The rear end of a quadcopter's video transmitter needs a support from the rear left post. Its front end is already held.

Measure from the post's axis, at the level of the transmitter board's underside; x aft, y inboard, z up. The post is smooth enough to slide on and 5.0 mm across. The board's M2 hole is at (-10.65, 5), with a 6 mm screw from below and a nut on top of the 1.6 mm board. On the post, another holder ends at z = -9.4 and the next begins at z = 4.5.

This end carries half of a 5 g transmitter: 5 N downward in the hardest landing. It must go on from above, without tools, and come off again. We make 50 craft a year.

A slit ring with a short flat arm does this without any screw at the post. I have it sintered in PA12, which springs enough for the ring.

The arm is 2 mm thick and tapers from 5.6 to 5.4 mm wide. The screw sits 8.2 mm out from the ring, so 5 N gives 41 N·mm, and over W = 5.6 x 2² / 6 = 3.7 mm³ that is 11 MPa. The screw's 6 mm pass through arm, board and nut.

The ring hangs 7 mm below the board. Its bore is reamed to 4.9 mm, with a lead-in at each end, and a 0.6 mm slit lets it open over the post. It grips with about 0.6 N per millimetre, 4.2 N in all. That is less than the hardest landing asks, so the ring may then slide, by 2.4 mm at most before it meets the holder below, and be pushed back by hand.

CAD program (CadQuery, mm):

```python
"""Transmitter arm."""

import math
import cadquery as cq

M2_CLEAR = 2.3
REAR_X = 28
REAR_Y = 11
RING_D = 7.2
RING_BORE, RING_LEAD_IN = 4.9, 0.3  # reamed
RING_SLIT = 0.6  # on the inboard side: a ring springs open by 0.4% of strain and holds 0.6 N for each mm of its height
VTX_X = 2.1
VTX_Y = -6
VTX_HOLES = 30.5
VTX_ARM_T = 2
VTX_ARM_R = 2.7
VTX_RING_H = 7


def turned(points):
    """A solid of revolution about z through points (radius, z)."""
    return cq.Workplane("XZ").polyline(points).close().revolve(360, (0, 0), (0, 1))


def ring_bore(z, length, slit_angle):
    """The bore of a ring on a standoff, from z upward, with a lead-in at each end and the slit."""
    half = [(0, 0), (RING_BORE / 2 + RING_LEAD_IN, 0), (RING_BORE / 2, RING_LEAD_IN)]
    bore = turned([(r, z + h) for r, h in half] + [(r, z + length - h) for r, h in reversed(half)])
    slit = (
        cq.Workplane("XY", origin=(0, 0, z))
        .box(RING_D / 2 + 0.1, RING_SLIT, length, centered=(False, True, False))
        .rotate((0, 0, 0), (0, 0, 1), slit_angle)
    )
    return bore.union(slit)


def vtx_arm(hole, root_r):
    """A tapered arm from a standoff at the origin to one of the transmitter's screws."""
    reach, heading = math.hypot(*hole), math.degrees(math.atan2(hole[1], hole[0]))
    return (
        cq.Workplane("XY")
        .moveTo(0, -root_r)
        .lineTo(reach, -VTX_ARM_R)
        .threePointArc((reach + VTX_ARM_R, 0), (reach, VTX_ARM_R))
        .lineTo(0, root_r)
        .close()
        .moveTo(reach, 0)
        .circle(M2_CLEAR / 2)
        .extrude(-VTX_ARM_T)
        .rotate((0, 0, 0), (0, 0, 1), heading)
    )


arm = (
    vtx_arm((VTX_X + VTX_HOLES / 2 - REAR_X, VTX_Y + REAR_Y), 2.8)
    .union(cq.Workplane("XY").circle(RING_D / 2).extrude(-VTX_RING_H))
    .cut(ring_bore(-VTX_RING_H, VTX_RING_H, 75))
)

result = arm
```
